- Closes the opening over a serving robot's battery and fuses, flush with the moulded deck round it.
- Datum: the middle of the opening, at the deck's top face.
- Opening: 312 × 258 mm, corners cut off by 34 mm. Round it the deck is sunk to 5 mm deep over 346.2 × 292.2 mm, widening to 346.45 × 292.45 mm at the top, with 19 mm corner radii.
- On the sunk ledge lies a foam seal, 3 mm thick, to be squeezed to 2 mm.
- Eight M3 threaded bosses end 3 mm below the datum: (±163, ±136), (±167, 0), (0, ±140).
- A tray hangs 65 mm above, so nobody leans on the lid. Wiping presses it with about 20 N.
- Spilt drinks and cleaning agents; caretakers open it with hand tools.
- Yearly need: 2,000.

The lid has to look like part of the deck and lie flat on a soft seal. It is moulded in PC-ABS like the surface it joins, 3 mm thick, which fills the height between the bosses and the deck's face exactly. The bosses therefore set both the flush fit and the seal's squeeze.

The seam is about 0.3 mm wide. Eight countersunk holes keep the screw heads out of the way of a cloth.

Under the plate a rib, 8 mm deep, follows the opening with 0.5 mm of play. It drops into the opening and guides the lid in before any screw is in; the narrower seam, and then the countersunk screws, centre it. The rib also stiffens the edge between screws up to 163 mm apart. At 1.8 mm its root is thinner than the plate, to limit sink marks on the visible face.

The middle is plain. A 20 N wipe there bends it by roughly 3 mm, which I accept under a tray.

The model, in CadQuery:

```python
"""Service lid, drawn in its place on the robot: the middle of the opening, at the deck's top face, is at (0, 43, 230), and z points up.
A rib inside the opening guides the lid in, and stiffens it between its screws."""

import math
import cadquery as cq

WALL = 3
CLEAR = {3: 3.4, 4: 4.5, 5: 5.5, 6: 6.6}  # clearance holes, ISO 273 medium
DECK_Z = 230
SERVICE_W, SERVICE_L, SERVICE_Y, SERVICE_CORNER = 312, 258, 43, 34  # opening over the battery, its plug, the fuses and the preload bolts
LID_LAP = 17
LID_RIB = 8
LID_SCREWS = [(i * (SERVICE_W / 2 + (7 if j else 11)), SERVICE_Y + j * (SERVICE_L / 2 + (7 if i else 11))) for j in (-1, 0, 1) for i in (-1, 0, 1) if i or j]

DECK_UNDER = DECK_Z - WALL


def service_outline(inset):
    """The service opening, its edges moved in by inset; the corners that it leaves take the deck's screws."""
    x, y = SERVICE_W / 2 - inset, SERVICE_L / 2 - inset
    corner = SERVICE_CORNER - inset * (2 - math.sqrt(2))
    points = [
        (x - corner, -y), (x, corner - y), (x, y - corner), (x - corner, y),
        (corner - x, y), (-x, y - corner), (-x, corner - y), (corner - x, -y),
    ]
    return cq.Sketch().polygon([*points, points[0]]).vertices().fillet(6 - inset)


def drafted(bottom, top):
    """A solid as high as the rib, with the opening's outline at these insets."""
    return (
        cq.Workplane("XY", origin=(0, SERVICE_Y, DECK_UNDER - LID_RIB))
        .placeSketch(service_outline(bottom), service_outline(top).moved(cq.Location(cq.Vector(0, 0, LID_RIB))))
        .loft(ruled=True)
    )


rib = drafted(0.65, 0.5).cut(drafted(2.15, 2.3))

lid = (
    cq.Workplane("XY", origin=(0, SERVICE_Y, DECK_UNDER))
    .rect(SERVICE_W + 2 * LID_LAP - 2 * 0.1, SERVICE_L + 2 * LID_LAP - 2 * 0.1)
    .extrude(WALL)
    .edges("|Z")
    .fillet(2 + LID_LAP - 0.1)
    .union(rib)
)

result = (
    lid.faces(">Z")
    .workplane(origin=(0, 0, DECK_Z))
    .pushPoints(LID_SCREWS)
    .cskHole(CLEAR[3], 6.8, 90)
)
```
